The head of a kiosk stands on a hollow neck, 121 x 57 mm inside with corners of R13.5, whose lower end must be closed by a piece that bolts to the shoulders. From the neck's axis, four M6 screws come up from below at (±42, ±16), the shoulders have a 6.5 mm locating hole at (-32, 4) and an 8 x 6.5 slot at (32, 4), and the sensor leads rise through a seal that needs a 32 mm hole in the middle. A push on the head bends this joint with 56 N m, the screws can be turned only from below, and 300 kiosks are built a year.

With the neck tipping on its edge, the far pair of screws takes 56 / 0.046 / 2 = 0.6 kN each. Each screw pulls on the plate about 12.4 mm from the welded rim. Spread over some 37 mm of width, 3 mm of S235 sees 600 x 12.4 / 56 = 133 MPa. At 2 mm it would be about 300, past the yield of 235.

The plate is laser cut to 120.8 x 56.8, with 0.1 mm round it for the weld into the neck. Nobody can hold a nut in there, so four 8.2 mm holes take the pilots of M6 weld nuts.

Two seats are reamed to 5.98 for pressed 6 mm dowels. They stand 4 mm off the screws' middle line, as the shoulders' hole and slot do, so the head cannot be mounted back to front. The middle hole is 32 for the seal.

The part in OpenSCAD (millimetres):

```openscad
// Neck flange.

$fn = 96;

SHEET = 1.5;  // the neck's wall
PLATE = 3;  // flanges
WELD_GAP = 0.1;  // round a flange that is welded into a shell
WELD_NUT = [8, 11, 5];  // DIN 929, M6: pilot, flats, height
DOWEL_SEAT = 5.98;
GROMMET_HOLE = 32;
NECK_W = 124;
NECK_D = 60;
NECK_R = 15;
NECK_SCREWS = [for (x = [-42, 42], y = [-16, 16]) [x, y]];
NECK_DOWELS = [[-32, 4], [32, 4]];

inset = SHEET + WELD_GAP;

module rounded_rectangle(w, d, r) {
    offset(r = r)
        square([w - 2 * r, d - 2 * r], center = true);
}

linear_extrude(height = PLATE)
    difference() {
        rounded_rectangle(NECK_W - 2 * inset, NECK_D - 2 * inset, NECK_R - SHEET);
        circle(d = GROMMET_HOLE);
        for (p = NECK_SCREWS)
            translate(p) circle(r = WELD_NUT[0] / 2 + 0.1);
        for (p = NECK_DOWELS)
            translate(p) circle(d = DOWEL_SEAT);
    }
```
